This body turns on a robot's pan spindle and holds the motor that tilts the camera. Origin: tilt axis at mid-width; x aft, y right, z up.

- Pan spindle: at x 17.5, shoulder at z −14.5, tang 11 × 7 and 7 long, its long side along y, with an M4 thread. Peak torque 5 N m.
- Pan stop: a 4 mm peg on the cover, 2.7 mm high, 23 mm straight aft of the pan axis; the cover lies 3 mm under this body. Pan must reach 170 degrees each way.
- Motor: 22 across, 67 long, face at y 37 looking right; pilot 12 × 2, four M2.5 on a 17 mm circle.
- Right end, y 49: seal cap, M24 × 1, O-ring 24 × 1. A 4 mm tilt stop pin sits 7 mm deep at x −13.6, z −10.7.
- Left end, y −49: a cap's spigot, 10.5 long, 25.4 across for 5.3 mm, then 24 with an O-ring; its groove for M3 set screws lies 2.7 mm in.

It works 5 m deep. Twelve a year.

The motor's bore runs across and the spindle's seat comes from below, so this is a milled block of 6061, 98 mm wide and 29 mm high.

A 23 mm bore from the left takes the motor, and leaves 3 mm of wall above and below. The motor stops on a 5 mm floor near the right end, where its screws go in before the seal cap. At the left mouth the bore is 25.4 mm wide for 5.5 mm, so the spigot's O-ring passes the two set-screw holes untouched before it seals in 24 mm.

A lug 32 mm wide reaches back over the spindle. Its pocket fits the tang and takes the 5 N m. One M4 screw from above draws the body down on the shoulder, and its hole passes the motor's bore with 3.7 mm between.

Under the body stands a 4 mm peg, 2.7 mm long, 23 mm from the pan axis on the far side from the lug. It meets the cover's peg after 170 degrees either way.

The model, in FreeCAD:

```python
"""Tilt body."""

import math
import FreeCAD as App
import Part
from FreeCAD import Vector

X, Y, Z = Vector(1, 0, 0), Vector(0, 1, 0), Vector(0, 0, 1)
CLEAR = {2.5: 2.9, 3: 3.4, 4: 4.5, 5: 5.5}  # ISO 273 clearance holes
LEAD_IN = 0.5
THIN_O_DEEP = 0.75
THIN_O_WIDE = 1.4
SLOW_MOTOR = dict(pcd=17, screw=2.5)
SMALL_COUNTERBORE = 5  # for the heads of the 22 mm motors' screws, ISO 4762 M2.5
TANG = (11, 7, 1.7)
TILT_X = -247
PAN_X = -229.5
PAN_STOP_R, PAN_STOP_D, PAN_STOP_H = 23, 4, 2.7  # a peg under the tilt body meets one on the cover
TILT_BODY_W, TILT_BODY_H, TILT_BODY_X = 98, 29, (-18, 16, 26)
TILT_PIN_AT = (17.3, -38)
TILT_PIN = (4, 16, 7)


def polar(radius, degrees, x=0, y=0):
    return x + radius * math.cos(math.radians(degrees)), y + radius * math.sin(math.radians(degrees))


def sink(shape, point, way, *steps):
    """Cuts a round stepped hollow at a point of a face that looks along way; each step is (diameter, depth)."""
    for d, depth in steps:
        shape = shape.cut(Part.makeCylinder(d / 2, depth, point, -way))
    return shape


PAN_TANG = 7
TILT_SPIGOT = (24, 25.4, 5.5, 10.5)
TILT_SCREW_Z = -2.7
TILT_FACE_Y, TILT_CAP_L, TILT_PIN_XZ = TILT_BODY_W / 2 - 12, 7, polar(*TILT_PIN_AT)

(front, back, lug), (seal, wide, step, long) = TILT_BODY_X, TILT_SPIGOT
half, top, pan = TILT_BODY_W / 2, TILT_BODY_H / 2, PAN_X - TILT_X

body = Part.makeBox(back - front, TILT_BODY_W, TILT_BODY_H, Vector(front, -half, -top))
body = body.fuse(Part.makeBox(lug, 32, TILT_BODY_H, Vector(0, -16, -top))).removeSplitter()
corners = [
    e for e in body.Edges
    if abs(e.CenterOfMass.x - back) < 0.01 and abs(abs(e.CenterOfMass.y) - 16) < 0.01 and abs(e.CenterOfMass.z) < 0.01
]
body = body.makeFillet(6.5, corners)

peg = Part.makeCylinder(PAN_STOP_D / 2, PAN_STOP_H, Vector(pan - PAN_STOP_R, 0, -top - PAN_STOP_H))
body = body.fuse(peg).removeSplitter()

# The motor's bore, wider at its mouth as far as the screw holes go, then a lead-in for the O-ring
body = sink(body, Vector(0, -half, 0), -Y, (wide, step), (seal, long + 0.5), (23, half + TILT_FACE_Y))
body = body.cut(Part.makeCone(seal / 2 + LEAD_IN, seal / 2, LEAD_IN, Vector(0, -half + step, 0), Y))

for x, way in ((front, -X), (back, X)):
    body = sink(body, Vector(x, -half - TILT_SCREW_Z, 0), way, (3, 8))

# Blind pin hole with its drill point
pin_d, pin_depth = TILT_PIN[0], TILT_PIN[2] + 1
pin_x, pin_z = -TILT_PIN_XZ[0], TILT_PIN_XZ[1]
body = sink(body, Vector(pin_x, half, pin_z), Y, (pin_d, pin_depth))
drill_point = Part.makeCone(
    pin_d / 2, 0, pin_d / 2 / math.tan(math.radians(70)), Vector(pin_x, half - pin_depth, pin_z), -Y
)
body = body.cut(drill_point)

body = sink(
    body, Vector(0, half, 0), Y,
    (24 + 2 * THIN_O_WIDE, THIN_O_DEEP),
    (24, TILT_CAP_L),  # M24 x 1
    (15, TILT_CAP_L + 2.7),
    (12.1, half - TILT_FACE_Y),
)

# Counterbored holes for the motor's face screws
for k in range(4):
    x, z = polar(SLOW_MOTOR["pcd"] / 2, 45 + 90 * k)
    body = sink(
        body, Vector(x, half - TILT_CAP_L, z), Y, (SMALL_COUNTERBORE, 2.7), (CLEAR[SLOW_MOTOR["screw"]], 5)
    )

length, width, radius = TANG
depth = PAN_TANG + 0.2
slot = Part.makeBox(width, length, depth, Vector(pan - width / 2, -length / 2, -top))
slot = slot.makeFillet(radius, [e for e in slot.Edges if abs(e.CenterOfMass.z - (-top + depth / 2)) < 0.01])
body = body.cut(slot)
body = sink(body, Vector(pan, 0, top), Z, (8, 4.2), (CLEAR[4], TILT_BODY_H - PAN_TANG))

result = body.removeSplitter()
Part.show(result)
```
